This plate is the floor of a 180 x 420 mm sheet-metal case and hangs the whole 20 kg unit under a chamber. Datum: mounting face, case centre line, case front; x to the right, y to the rear, with the case standing upside down on the plate.

- Chamber: two headed 10 mm studs, entered lengthwise from the rear, end at x ±50, y 440.
- Captive M6 lock screw at (26, −20). Its 4.6 mm waist is 8.5 mm long and must turn free once the thread has passed through.
- Pin bush at (62, −25), with a 25 mm press spigot 7.5 mm long.
- Case flanges, 20 mm wide, with M4 nuts: x 0 and ±60 at y 11 and 409; x ±79 at y 60, 160, 260 and 360.
- Coil former: M4 screws at x ±30, y 28 and 218, under feet 10 mm thick.

Heads stay flush with the mounting face. Two people lift the unit, so weight counts. 400 a year.

The lock screw and the bush settle the thickness. At 8 mm, the M6 thread is just shorter than the 8.5 mm waist, so the screw runs through and then turns captive, and the 7.5 mm spigot stays inside the plate.

I mill it from 6061-T6. The rear tongue has two open slots, 10.2 mm wide, with 5 mm radii at the mouths to lead the studs in. A tab at the front carries bush and lock screw.

Two pockets, 134 mm wide, 172 and 170 mm long and 5.5 mm deep, take out 0.7 kg and leave a 2.5 mm floor. They stop short of the case flanges, and the 18 mm rib between them carries the rear foot of the coil former. Pocket corners are 12 mm in radius, so a large cutter clears them. All 18 M4 holes are countersunk from the mounting face.

The plate also has a 36 mm ledge on the left and two 3 mm holes beside the bush.

The part in CadQuery (millimetres):

```python
"""Mounting plate."""

import cadquery as cq

SIDES = -1, 1  # left, right
SINK = {3: (3.4, 6.7), 4: (4.5, 9)}  # hole, countersink
WIDTH = 180
LENGTH = 420
EDGE = 11
HALF = WIDTH / 2
PLATE_T, PLATE_R = 8, 8
PLATE_X, PLATE_Y = (-126, HALF + 1), (-3, LENGTH + 8)
TAB_X, TAB_Y = 12, -48
TONGUE_X, TONGUE_Y = 70, LENGTH + 42
FORK_X, FORK_L, FORK_W, FORK_R = 50, 22, 10.2, 5
POCKET_W, POCKET_R, POCKET_DEPTH, POCKETS = 134, 12, 5.5, [(37, 209), (227, 397)]  # inside, to keep the unit within 20 kg
LOCK_AT = (26, -20)
BUSH_AT = (62, -25)
BUSH_SEAT = 25
TAB_HOLES = [(BUSH_AT[0] + s * 16, BUSH_AT[1] - s * 10) for s in SIDES]
COMB_Y = 123
COMB_L = 180
CHEEK_T = 10
CHEEK_SCREW_X = 30

PLATE_FRONT = [(x, EDGE) for x in (-60, 0, 60)]
PLATE_REAR = [(x, LENGTH - EDGE) for x in (-60, 0, 60)]
PLATE_SIDE = [(s * (HALF - EDGE), 60 + 100 * k) for s in SIDES for k in range(4)]
PLATE_CHEEK = [(a * CHEEK_SCREW_X, COMB_Y + b * (COMB_L + CHEEK_T) / 2) for a in SIDES for b in SIDES]

(x0, x1), (y0, y1) = PLATE_X, PLATE_Y
plate = (
    cq.Workplane("XY")
    .polyline([(x0, y0), (TAB_X, y0), (TAB_X, TAB_Y), (x1, TAB_Y), (x1, y1),
               (TONGUE_X, y1), (TONGUE_X, TONGUE_Y), (-TONGUE_X, TONGUE_Y), (-TONGUE_X, y1), (x0, y1)])
    .close()
    .extrude(PLATE_T)
    .edges("|Z")
    .fillet(PLATE_R)
)

# fork slots, open at the end of the tongue, with rounded mouths
forks = (
    cq.Workplane("XY")
    .pushPoints([(s * FORK_X, TONGUE_Y) for s in SIDES])
    .slot2D(2 * FORK_L + FORK_W, FORK_W, 90)
    .extrude(PLATE_T)
)
mouths = cq.selectors.BoxSelector(
    (-FORK_X - FORK_W, TONGUE_Y - 1, -1), (FORK_X + FORK_W, TONGUE_Y + 1, PLATE_T + 1)
)
plate = plate.cut(forks)
plate = plate.newObject(
    [e for e in plate.edges("|Z").edges(mouths).vals() if abs(e.Center().x) < FORK_X + FORK_W / 2 + 1]
).fillet(FORK_R)

for a, b in POCKETS:
    pocket = (
        cq.Workplane("XY", origin=(0, (a + b) / 2, PLATE_T))
        .rect(POCKET_W, b - a)
        .extrude(-POCKET_DEPTH)
        .edges("|Z")
        .fillet(POCKET_R)
    )
    plate = plate.cut(pocket)

# countersunk from below; the YX plane looks down and takes (y, x)
plate = (
    plate.copyWorkplane(cq.Workplane("YX"))
    .pushPoints([(y, x) for x, y in PLATE_FRONT + PLATE_REAR + PLATE_SIDE + PLATE_CHEEK])
    .cskHole(SINK[4][0], SINK[4][1], 90)
)

for d, points in ((BUSH_SEAT, [BUSH_AT]), (6, [LOCK_AT]), (3, TAB_HOLES)):
    plate = (
        plate.copyWorkplane(cq.Workplane("XY", origin=(0, 0, PLATE_T)))
        .pushPoints(points)
        .hole(d)
    )

result = plate
```
